- Joins the head plate of a disposable culture vessel to its wider container, permanently and gas-tight.
- Datum: the container's rim, on the vessel's axis.
- Container: polystyrene; its flat rim is 202 mm inside and 208 mm outside. The outside narrows by about 0.5 mm in diameter over the first 28 mm down.
- Head plate: polystyrene; its flat lower edge is 192 mm inside and 198 mm outside, and stands 3 mm above the datum.
- Both must centre themselves while being joined.
- Tubes and probe sleeves already hang from the head plate when this part is slid over them from below. They reach 91 mm from the axis.
- Load: 0.2 bar inside if the exhaust blocks, which lifts the head plate with 0.02 x π x 96² = 580 N.
- Touches the culture's headspace; irradiated before use, discarded after one run.
- Yearly need: 500 stations with some tens of vessels each, over 10,000.

The head plate's edge stands inside the container's rim, so a ring must bridge the step. I mould it in medical polystyrene, because both neighbours are polystyrene and like welds to like.

- **Ring:** 3 mm thick, with a flat weld face on each side. The 580 N lift is 0.95 N per mm of edge, acting 5 mm inside the container's rim. Bending is 0.95 x 5 x 6 / 3² = 3 MPa.
- **Skirt:** it reaches 28 mm down outside the container. It starts with 0.55 mm of radial play and closes to 0.25 mm at the rim, so it drops on easily and still centres.
- **Neck:** it rises 8 mm inside the head plate with about 0.25 mm of play and centres that joint.
- **Opening:** 185.5 mm at its narrowest, which passes the hanging tubes with nearly 2 mm to spare all round.

Walls are 2.4 to 3 mm thick, so the part cools evenly. The skirt tapers open downward and the neck narrows upward, so each leaves its half of the mould.

The model, in CadQuery:

```python
"""Collar. Origin: on the vessel's axis, at the container's underside; the container's rim is at z = 380."""

import cadquery as cq

VESSEL_R = 104
VESSEL_H = 380
SKIN = 3
BAND_Z = 352
HEAD_R = 99

RIM_Z, NECK_R = VESSEL_H + SKIN, HEAD_R - SKIN - 0.25
COLLAR_IN = [(NECK_R - SKIN, RIM_Z + 8), (NECK_R - SKIN + 0.2, VESSEL_H), (VESSEL_R + 0.25, VESSEL_H), (VESSEL_R + 0.55, BAND_Z)]
profile = [(VESSEL_R + SKIN, BAND_Z), (VESSEL_R + SKIN - 0.3, RIM_Z), (NECK_R, RIM_Z), (NECK_R - 0.2, RIM_Z + 8), *COLLAR_IN]

result = (
    cq.Workplane("XZ")
    .polyline(profile)
    .close()
    .revolve(360, (0, 0, 0), (0, 1, 0))
    # outer rim, the second largest circle
    .edges("%CIRCLE")
    .edges(cq.selectors.RadiusNthSelector(-2))
    .fillet(3)
)
```
